This piece joins a flat electric motor to the three rubber mounts it floats on, in a benchtop centrifuge built 20,000 times a year. Measured from the shaft's axis, the mounts are 15 mm across with M4 threads at a radius of 32 mm, at 30°, 150° and 270°, and the motor, 52 mm across, has M3 threads in its underside at a radius of 19 mm and the same three angles. The shaft, 8 mm across, turns with its lower end flush with that underside. The motor's leads come out of that underside at a radius of 21 mm, at -15°, -45° and -140°, cooling air rises past it, and the floating parts weigh about 1 kg, with vertical knocks of 10 g in transport.

The load runs outward from each motor screw to the mount on the same angle, so the plate needs only three arms. It is blanked and pierced from 2 mm galvanised steel in one stroke.

Each arm is 15 mm wide, like the mount under it, and ends in a half circle round the M4 hole. A vertical 10 g knock puts about 33 N on each arm, 13 mm from the motor screw. That is 430 N mm on a section of 11.6 x 2 mm beside the 3.4 mm hole, or 56 MPa, well within what this steel takes.

Between the arms the corners are rounded to 20 mm, which spreads the load where the arms meet. The open sectors still leave about 7 mm between the sheet and the centre of the nearest lead, and let the air through. A full disc would need extra holes for both. The 10 mm hole in the centre keeps the sheet 1 mm clear of the turning shaft's end all round.

CAD program (OpenSCAD, mm):

```openscad
// Motor plate.

$fn = 96;

MOUNT_R = 32;
MOUNT_D = 15;
MOUNT_ANGLE = 30;
PLATE_T = 2;
MOTOR_SCREW_R = 19;
FILLET_R = 20;

module ring_of(radius, count, start) {
    for (k = [0 : count - 1])
        rotate(start + 360 * k / count)
            translate([radius, 0])
                children();
}

module slot(length, d) {
    hull()
        for (x = [-length / 2, length / 2])
            translate([x, 0])
                circle(d = d);
}

module plate() {
    linear_extrude(PLATE_T)
        difference() {
            // arms, with the inner corners between them filleted
            offset(r = -FILLET_R)
                offset(delta = FILLET_R)
                    ring_of(MOUNT_R / 2, 3, MOUNT_ANGLE)
                        slot(MOUNT_R, MOUNT_D);

            circle(d = 10);
            ring_of(MOUNT_R, 3, MOUNT_ANGLE) circle(d = 4.5);
            ring_of(MOTOR_SCREW_R, 3, MOUNT_ANGLE) circle(d = 3.4);
        }
}

plate();
```
